A brick-built toy robot needs a connector that joins three layers of beams.

- Layers lie 8.0 mm apart. Each is 7.8 mm thick, with a 4.9 mm through hole counterbored 6.2 mm wide and 0.8 mm deep at both faces.
- It must stop at the joint between layers 1 and 2, and must not hold them apart.
- A child pushes it in and pulls it out by hand, many times over.
- It must not work loose by itself.
- One of them is also a hinge: layer 2 carries a 35 g head, centred up to 35 mm away, that must stay where it is put.
- 14 per robot, 700,000 a year. Tools can hold 0.02 mm.

The pin must hold and still let go, so the shank does not grip. It is 4.85 mm in a 4.9 mm hole. Four ribs with crests at 4.98 mm do the gripping at each layer, on walls made springy by 1 mm slots at both ends and in the middle of the long side.

A 5.2 mm lip at each end opens into the far counterbore. It has a ramp each way, so it clicks in and cams out again. The collar is 5.9 mm wide and 1.5 mm thick, and sinks into two facing counterbores.

The head needs 0.35 N × 35 mm = 12 mN m. I estimate that the middle ribs slide at 12 N, which gives 12 × 2.45 = 29 mN m; this is to be tested.

Acetal springs back and slides well. At 700,000 a year the pin is injection moulded. The 3.14 mm bore leaves walls of about 0.85 mm, thin enough to spring.

The model, in build123d:

```python
"""Long pin."""

from functools import cache
from build123d import *

GRID = 8
PIN_D, PIN_L, COLLAR_D, COLLAR_H = 4.85, 7.8, 5.9, 0.75  # the shank is free in its hole
PIN_SLOT, PIN_SLOT_L, MIDDLE_SLOT = 1.0, 6, (1.2, 8)  # slots make the ends and the middle of a long pin springy
GRIP_D, GRIP_Y, GRIP_RAMP = 4.98, (1.55, 1.95), 0.4  # four friction ribs on the springy walls, 0.04 tight each
END_GRIP, MIDDLE_GRIP = (3.4, 6.6), (3.6, 5.6)  # where the ribs begin and end, from the collar
LIP_D, LIP_RAMP = 5.2, 0.38  # the lip has a ramp of about 30 degrees each way, and fades out toward the slot
BORE = 3.14
ON_BASE = (Align.CENTER, Align.CENTER, Align.MIN)
CUT = Mode.SUBTRACT


@cache
def turned(*profile):
    """A body of revolution about z from (radius, z) points."""
    with BuildPart() as body:
        with BuildSketch(Plane.XZ):
            Polygon(*profile, align=None)
        revolve(axis=Axis.Z)
    return body.part


@cache
def friction_ribs(z0, z1, d=GRIP_D, band=GRIP_Y):
    """Ribs along z, in a band to each side of y = 0, with a ramp at each end; their crests lie on the diameter d."""
    r = d / 2
    with BuildPart() as body:
        with Locations((0, 0, z0 - GRIP_RAMP)), GridLocations(0, sum(band), 1, 2):
            Box(GRID, band[1] - band[0], z1 - z0 + 2 * GRIP_RAMP, align=ON_BASE)
        add(turned((0, z0 - GRIP_RAMP), (r - 0.1, z0 - GRIP_RAMP), (r, z0), (r, z1), (r - 0.1, z1 + GRIP_RAMP), (0, z1 + GRIP_RAMP)), mode=Mode.INTERSECT)
    return body.part


@cache
def slot(z0, z1):
    """A round-ended slot through a pin, along x."""
    with BuildPart() as body:
        with BuildSketch(Plane.YZ):
            with Locations((0, (z0 + z1) / 2)):
                SlotOverall(z1 - z0, PIN_SLOT, rotation=90)
        extrude(amount=GRID / 2, both=True)
    return body.part


@cache
def pin_end(length=PIN_L):
    """Collar, ribbed shank and split lip of a friction pin, from z = 0 upward; the bore is left to the piece."""
    r, last = PIN_D / 2, length - PIN_L
    with BuildPart() as body:
        add(turned((0, 0), (r, 0), (r, length - 2 * LIP_RAMP), (LIP_D / 2 + 0.02, length - LIP_RAMP), (r - 0.05, length), (0, length)))
        add(slot(length - PIN_SLOT_L, length + 1), mode=CUT)
        with BuildSketch(Plane.XY.offset(length)):
            Circle(GRID / 2)
            SlotOverall(LIP_D, PIN_D, rotation=90, mode=CUT)
        extrude(amount=-1, mode=CUT)
        Cylinder(COLLAR_D / 2, COLLAR_H, align=ON_BASE)
        add(friction_ribs(last + END_GRIP[0], last + END_GRIP[1]))
        if last:
            add(friction_ribs(*MIDDLE_GRIP))
            add(slot(*MIDDLE_SLOT), mode=CUT)
    return body.part


@cache
def pin(length):
    with BuildPart() as body:
        add(pin_end(length))
        add(pin_end(), rotation=(180, 0, 0))
        Cylinder(BORE / 2, 6 * GRID, mode=CUT)
    return body.part


result = pin(PIN_L + GRID)
```
